An upright 9.6 kg servo motor drives the base reducer of a welding robot, and this part holds the motor's seat in line with that reducer within 0.03 mm while closing the grease room below. It fits from below into a 206 H7 seat, 16 mm deep, against a shoulder that is open inside 178 mm and has M6 threads at 95 mm radius every 60° from 0°. The motor's face lies level with that shoulder: 130 mm square, a 110 mm pilot 6 long, M8 screws on a 145 mm circle at 45°, and plugs toward 90°. The reducer's back is 20 mm below the motor's face, and a 35 mm gear hub passes through and needs a 35 × 52 × 7 lip seal. Grease must go in, and air out, from above beside the motor. We build 1,000 a year.

Everything that matters here is round and concentric, so the part is a disc turned from 6061-T6. It is 16 mm thick, as deep as its seat, which leaves 4 mm above the reducer.

The rim is 206.06 mm, so six M6 screws draw it into a light press fit. That centres the disc, and the motor's seat in it, without play. The screw heads are sunk 7 mm into the underside, clear of the reducer.

The motor's pilot has a 110 mm bore 7 mm deep, 1 mm more than the spigot. The seal goes in from the grease side against a shoulder with a 44 mm hole, which the gear hub clears. Two M6 ports at 77 mm radius, at 0° and 180°, stand 12 mm outside the motor's case and inside the 178 mm opening, away from its plugs. The ports and the M8 threads run through into the grease room, so their screws get thread sealant, and the shoulder gets liquid gasket.

CAD program (build123d, mm):

```python
"""Motor base."""

import math
from collections import namedtuple
from build123d import *

Z = Vector(0, 0, 1)
CUT = Mode.SUBTRACT
LEAD_IN = 0.5
PITCH = {3: 0.5, 4: 0.7, 5: 0.8, 6: 1, 8: 1.25, 10: 1.5, 12: 1.75, 16: 2}
TAP_DRILL = {3: 2.5, 4: 3.3, 5: 4.2, 6: 5, 8: 6.8, 10: 8.5, 12: 10.2, 16: 14}
CLEAR = {3: 3.4, 4: 4.5, 5: 5.5, 6: 6.6, 8: 9, 10: 11, 12: 13.5}


def plane(way, level):
    """The sketch plane square to an axis: (y, z) across X, (x, z) across Y, (x, y) across Z."""
    return Plane.YZ.offset(level) if way.X else Plane.XZ.offset(-level) if way.Y else Plane.XY.offset(level)


def on(way, level, spots):
    return [plane(way, level).from_local_coords((s[0], s[1], 0)) for s in spots]


def polar(radius, angles, centre=(0, 0)):
    return [(centre[0] + radius * math.cos(math.radians(a)), centre[1] + radius * math.sin(math.radians(a))) for a in angles]


def evenly(count, first=0):
    return [first + 360 * k / count for k in range(count)]


def tangents(outline):
    """The straight runs of an outline, from each circle to the next; a negative radius is a hollow corner."""
    runs = []
    for (u0, v0, r0), (u1, v1, r1) in zip(outline, outline[1:] + outline[:1]):
        out = math.atan2(v1 - v0, u1 - u0) - math.acos((r0 - r1) / math.hypot(u1 - u0, v1 - v0))
        runs.append((Vector(u0 + r0 * math.cos(out), v0 + r0 * math.sin(out)), Vector(u1 + r1 * math.cos(out), v1 + r1 * math.sin(out))))
    return runs


def wire(outline):
    if len(outline) == 1:
        return Wire.make_circle(outline[0][2], Plane(outline[0][:2]))
    runs, edges = tangents(outline), []
    for (a, b), (c, d) in zip(runs[-1:] + runs[:-1], runs):
        edges += [Edge.make_tangent_arc(b, b - a, c), Edge.make_line(c, d)]
    return Wire(edges)


def sketch(way, level, outline):
    return plane(way, level) * Face(wire(outline))


def prism(way, start, end, outline):
    """An outline drawn straight along an axis, between two levels."""
    return Solid.extrude(sketch(way, start, outline), way * (end - start))


def spun(way, centre, profile):
    """A profile of (radius, level) or (radius, level, fillet) turned about an axis through centre."""
    origin, out = on(way, 0, [centre])[0], plane(way, 0).x_dir
    points = [origin + out * p[0] + way * p[1] for p in profile]
    face = Face(Wire.make_polygon(points))
    for point, p in zip(points, profile):
        if len(p) > 2:
            face = face.fillet_2d(p[2], [min(face.vertices(), key=lambda v: (Vector(v) - point).length)])
    return Solid.revolve(face, 360, Axis(origin, way))


def stepped(steps, lead, inside=False, root=0):
    """The (radius, level) corners of turned steps (diameter, from, to), with each proud corner chamfered and each hollow one rounded by root."""
    points, sign = [], -1 if inside else 1
    for k, (d, start, end) in enumerate(steps):
        rises = [sign * (d - steps[j][0]) / 2 if 0 <= j < len(steps) else math.inf for j in (k - 1, k + 1)]
        first, last = [lead if rise > 1.5 * lead else 0 for rise in rises]
        before, after = [(root,) if root and rise < 0 else () for rise in rises]
        points += [(d / 2 - sign * first, start), (d / 2, start + first)] if first else [(d / 2, start, *before)]
        points += [(d / 2, end - last), (d / 2 - sign * last, end)] if last else [(d / 2, end, *after)]
    return points


Turned = namedtuple("Turned", "way outside inside lead root", defaults=((), LEAD_IN, 0))


def turned(shape):
    bore = stepped(shape.inside, shape.lead, True, shape.root) if shape.inside else [(0, shape.outside[0][1]), (0, shape.outside[-1][2])]
    return spun(shape.way, (0, 0), stepped(shape.outside, shape.lead, root=shape.root) + bore[::-1])


Feature = namedtuple("Feature", "kind name way level spots size depth")


def tapped(name, way, level, spots, thread, depth):
    return Feature("tap", name, way, level, spots, thread, depth)


def drilled(name, way, level, spots, d, depth):
    return Feature("drill", name, way, level, spots, d, depth)


def spotted(name, way, level, spots, d, height):
    return Feature("spot", name, way, level, spots, d, height)


def machining(features):
    """The metal that these features take away."""
    solids = []
    for kind, _, way, level, spots, size, depth in features:
        axis, up = Vector(*map(abs, way)), sum(way)
        if kind in ("mill", "face"):
            solids.append(prism(axis, level, level + up * depth, spots))
            continue
        r = size / 2
        if kind == "tap":
            core, deep = TAP_DRILL[size] / 2, depth + 3 * PITCH[size]
            profile = [(0, 0), (r, 0), (r, -depth), (core, -depth), (core, -deep), (0, -deep - 0.6 * core)]
        elif kind == "drill":
            profile = [(0, 0), (r, 0), (r, -depth), (0, -depth - 0.6 * r)]
        elif kind == "ream":
            profile = [(0, 0), (r + LEAD_IN, 0), (r, -LEAD_IN), (r, -depth), (r - 0.1, -depth), (r - 0.1, -depth - 1), (0, -depth - 1 - 0.6 * (r - 0.1))]
        elif kind == "bore":
            profile = [(0, depth), (r + LEAD_IN, depth), (r, depth - LEAD_IN), (r, 0), (0, 0)]
        else:
            profile = [(0, depth), (r, depth), (r, 0), (0, 0)]
        solids += [spun(axis, spot, [(a, level + up * h) for a, h in profile]) for spot in spots]
    return solids


Motor = namedtuple("Motor", "frame flange pilot spigot circle screw shaft reach key end_screw rotor body brake encoder")
MOTOR_1300 = Motor(130, 12, 110, 6, 145, 8, 24, 50, 8, 6, 74, 108, 48, 45)


def motor_holes(motor, centre=(0, 0)):
    return polar(motor.circle / 2, evenly(4, 45), centre)


INPUT_SEAL, SEAL_SEAT, SEAL_SHOULDER = (35, 52, 7), 9, 44  # the seal is pressed in from the reducer's side, against a shoulder so far from the motor's face, with this bore
MOTOR_WALL, PILOT_DEPTH, DISC_PRESS = 16, 7, 0.06
MOTOR_BASE_D, MOTOR_BASE_SCREWS = 206, polar(95, evenly(6))
S_PORTS = polar(77, (0, 180))
MOTOR_BASE = Turned(Z, [(MOTOR_BASE_D + DISC_PRESS, -MOTOR_WALL, 0)], [(INPUT_SEAL[1], -MOTOR_WALL, -SEAL_SEAT), (SEAL_SHOULDER, -SEAL_SEAT, -PILOT_DEPTH), (MOTOR_1300.pilot, -PILOT_DEPTH, 0)])
MOTOR_BASE_FEATURES = [
    spotted("screw heads", -Z, 7 - MOTOR_WALL, MOTOR_BASE_SCREWS, 11, 7),
    drilled("screws", -Z, 7 - MOTOR_WALL, MOTOR_BASE_SCREWS, CLEAR[6], 11),
    tapped("S motor", -Z, -MOTOR_WALL, motor_holes(MOTOR_1300), 8, MOTOR_WALL + 3),
    tapped("grease inlet and vent", -Z, -MOTOR_WALL, S_PORTS, 6, MOTOR_WALL + 3),
]
blank = turned(MOTOR_BASE)
features = MOTOR_BASE_FEATURES
askew = ()

with BuildPart() as piece:
    add(blank)
    for feature in features:
        add(machining([feature]), mode=CUT)
    for place, hole in askew:
        add([place * solid for solid in machining([hole])], mode=CUT)

result = piece.part
```
